An awkward gear for you: its teeth must run lower than the bush that supports its axis.

Zero is the top face of that bush. The bush sits in a fixed round tower of 7.4 mm diameter, whose top is at -0.2 mm. The driving pinion (12 teeth, module 0.3, shift +0.35) stands 9 mm away and offers its teeth from -3.6 to -1.1 mm; the ratio is 4:1. Another wheel's top lies at -3.6 mm. A larger pinion on the driver's axis, 6.3 mm across, starts at -1.05 mm, and a further wheel passes overhead at 3.35 mm. All of them float by up to 0.2 mm. The walls leave a circle of 15.4 mm.

The gear's own shaft rises from 0.1 mm with a stub of 12 teeth, module 0.3, shift +0.35, turned to 3.9 mm and 1.95 mm long. Your part must grip it and pass 0.22 N m at stall. Speed 711 rpm, greased, 50,000 a year.

The teeth have to surround the tower, while the grip on the shaft lies above it. That makes the part a hat: a toothed brim, a sleeve round the tower and a crown on the stub.

The brim has 48 teeth, module 0.3, shift -0.35, and is 1.5 mm wide. It sits at -3.05 to -1.55 mm, clear of the wheel below and the larger pinion above. The teeth carry 0.22 / 0.0072 = 31 N, which gives about 190 MPa at the root, which free-cutting brass C360 can take. Brass also turns quickly, and the hat is turned and bored from bar before hobbing.

The sleeve is 8 mm inside, 0.3 mm clear of the tower all round, and 9.8 mm outside, about 1 mm short of the larger pinion. The crown is 1.8 mm thick. Its broached hole copies the stub's 12 teeth with a press of 0.02 mm a side, so the teeth carry the torque.

The model, in CadQuery:

```python
"""The hat-shaped wheel. Z = 0 is the underside of its brim, 3.05 mm below the top face of the bush."""

from math import acos, cos, pi, radians, sin, tan
import cadquery as cq


class Gear:
    def __init__(self, module, teeth, shift, backlash=0.02, pressure_angle=20):
        self.module = module
        self.teeth = teeth
        self.shift = shift
        self.backlash = backlash
        self.pressure_angle = pressure_angle


shift = 0.35
first_pinion, second_wheel = Gear(0.3, 12, shift), Gear(0.3, 48, -shift, 0.03)
second_pinion = first_pinion


def tip_d(gear):
    return gear.module * (gear.teeth + 2 + 2 * gear.shift)


def root_d(gear):
    return gear.module * (gear.teeth - 2.5 + 2 * gear.shift)


press = 0.02
second_wheel_w = 1.5
small_stub_d = 3.9
cup_d, cup_bore, cup_h, cup_edge, crown_t = 9.8, 8, 5.1, 0.3, 1.8  # the wheel is a hat over the fixed tower


def polar(r, angle):
    return r * cos(angle), r * sin(angle)


def flank(gear, top_d, points):
    """Radius and half the tooth's angle along an involute flank, from its foot to the diameter top_d."""
    pitch_r, pressure = gear.module * gear.teeth / 2, radians(gear.pressure_angle)
    base_r = pitch_r * cos(pressure)
    thickness = gear.module * (pi / 2 + 2 * gear.shift * tan(pressure)) - gear.backlash
    involute = lambda angle: tan(angle) - angle
    foot = max(base_r, root_d(gear) / 2 + 0.35 * gear.module)
    radii = [foot + (top_d / 2 - foot) * (k / (points - 1)) ** 1.5 for k in range(points)]
    return [(r, thickness / 2 / pitch_r + involute(pressure) - involute(acos(min(base_r / r, 1)))) for r in radii]


def toothed(gear):
    """The outline of a spur gear with rounded roots and a tooth on +X."""
    side, root_r, pitch = flank(gear, tip_d(gear), 5), root_d(gear) / 2, 2 * pi / gear.teeth
    (foot_r, foot), (tip_r, tip) = side[0], side[-1]
    outline = cq.Workplane("XY").moveTo(*polar(foot_r, -foot))
    for k in range(gear.teeth):
        mid = k * pitch
        outline = (
            outline.spline([polar(r, mid - half) for r, half in side[1:]], includeCurrent=True)
            .threePointArc(polar(tip_r, mid), polar(tip_r, mid + tip))
            .spline([polar(r, mid + half) for r, half in side[-2::-1]], includeCurrent=True)
            .threePointArc(polar(root_r, mid + pitch / 2), polar(foot_r, mid + pitch - foot))
        )
    return outline.close()


def socket_corners(pinion, stub_d, grip=press):
    """Corners of the broached hole in a wheel, which takes the stub teeth of its pinion with a press."""
    side = flank(pinion, stub_d - 2 * grip, 3)
    tooth = [(r, -half) for r, half in side] + side[::-1]
    return [polar(r, 2 * pi * k / pinion.teeth + half) for k in range(pinion.teeth) for r, half in tooth]


cup = cq.Workplane("XY").circle(cup_d / 2).extrude(cup_h).faces(">Z").edges().chamfer(cup_edge)
bore = cq.Workplane("XY").circle(cup_bore / 2).extrude(cup_h - crown_t)
socket = cq.Workplane("XY").polyline(socket_corners(second_pinion, small_stub_d)).close().extrude(cup_h)

result = toothed(second_wheel).extrude(second_wheel_w).union(cup).cut(bore).cut(socket)
```
